Two parallel frame plates of an arm support, 32 mm apart inside and 27 mm high, need a cross piece at their rear end that holds the 6 mm screw for setting the lift. The screw's axis lies midway between the plates and at half their height. Its shoulder presses forward on a thrust bearing, 12 mm across and 4.5 thick, and a 10 mm collar on the screw faces the shoulder 8.2 mm further forward; the screw should keep 0.2 mm of end play. A key must pass lengthwise to two M4 socket screws, 10 mm above and below the axis. In use the screw pulls forward with 690 N; forced against its end stop, its collar pushes back with about 2 kN. It works indoors, inside a housing, at 200 units a year.

With 8.2 mm between collar and shoulder, the end play sets the block's thickness at 8 mm. It is a bar 32 mm long and 20 high, milled from 7075 and tapped from both ends.

A 12.2 mm counterbore, 4.5 mm deep, sinks the thrust bearing flush, and a 6.1 mm hole passes the screw. The block's upper and lower edges lie just where the key has to pass, so a 4 mm hole centred on each edge becomes an open notch.

These cuts all meet at mid-length, the weakest section. With 2 kN on the collar it bends to about 270 MPa, roughly half of what 7075 bears; in normal use it sees a third of that. Two M3 threads in each end, 5.5 mm above and below the axis and 7.5 mm deep, tie it to the plates and keep it from turning.

CAD program (FreeCAD, mm):

```python
"""Tail block; x points up, and z runs rearward along the screw's axis from the block's front face."""

import FreeCAD as App
import Part
from FreeCAD import Vector

RUNNING = 0.1
FREE = 0.2
PITCH = {3: 0.5, 4: 0.7, 5: 0.8, 6: 1, 10: 1.5}
TAP_DRILL = {3: 2.5, 4: 3.3, 5: 4.2, 6: 5, 10: 8.5}
FRAME_Y = 16
TAIL_BLOCK_T = 8
TAIL_BLOCK_H = 20
TAIL_SCREW_V = 5.5
TAIL_THREAD = 7.5
KEY_NOTCH = 4
DRAW_V = 10
SCREW_D = 6
THRUST_D = 12
THRUST_T = 4.5
DOWN = Vector(0, 0, -1)


def facing(at, way):
    return App.Placement(Vector(*at), App.Rotation(Vector(0, 0, 1), Vector(*way)))


def drill_depth(size, depth):
    return depth + 3 * PITCH[size]


def tapped(size, depth):
    """A blind tapped hole, down from the origin."""
    r, core, floor = size / 2, TAP_DRILL[size] / 2, -drill_depth(size, depth)
    thread = Part.makeCylinder(r, depth, Vector(0, 0, 0), DOWN)
    drill = Part.makeCylinder(core, -depth - floor, Vector(0, 0, -depth), DOWN)
    tip = Part.makeCone(core, 0, 0.6 * core, Vector(0, 0, floor), DOWN)
    return thread.fuse(drill).fuse(tip).removeSplitter()


DRAW_SCREWS = [(v, 0) for v in (-DRAW_V, DRAW_V)]


def make_tail_block():
    block = Part.makeBox(TAIL_BLOCK_H, 2 * FRAME_Y, TAIL_BLOCK_T, Vector(-TAIL_BLOCK_H / 2, -FRAME_Y, 0))
    top = Vector(0, 0, TAIL_BLOCK_T)
    block = block.cut(Part.makeCylinder((SCREW_D + RUNNING) / 2, TAIL_BLOCK_T, top, DOWN))
    block = block.cut(Part.makeCylinder((THRUST_D + FREE) / 2, THRUST_T, top, DOWN))
    for x, y in DRAW_SCREWS:  # a key reaches the draw screws through these
        block = block.cut(Part.makeCylinder(KEY_NOTCH / 2, TAIL_BLOCK_T, Vector(x, y, 0)))
    hole = tapped(3, TAIL_THREAD)
    for v in (-TAIL_SCREW_V, TAIL_SCREW_V):
        for s in (-1, 1):
            place = facing((v, s * FRAME_Y, TAIL_BLOCK_T / 2), (0, s, 0))
            block = block.cut(hole.transformed(place.toMatrix()))
    return block.removeSplitter()


result = make_tail_block()
Part.show(result)
```
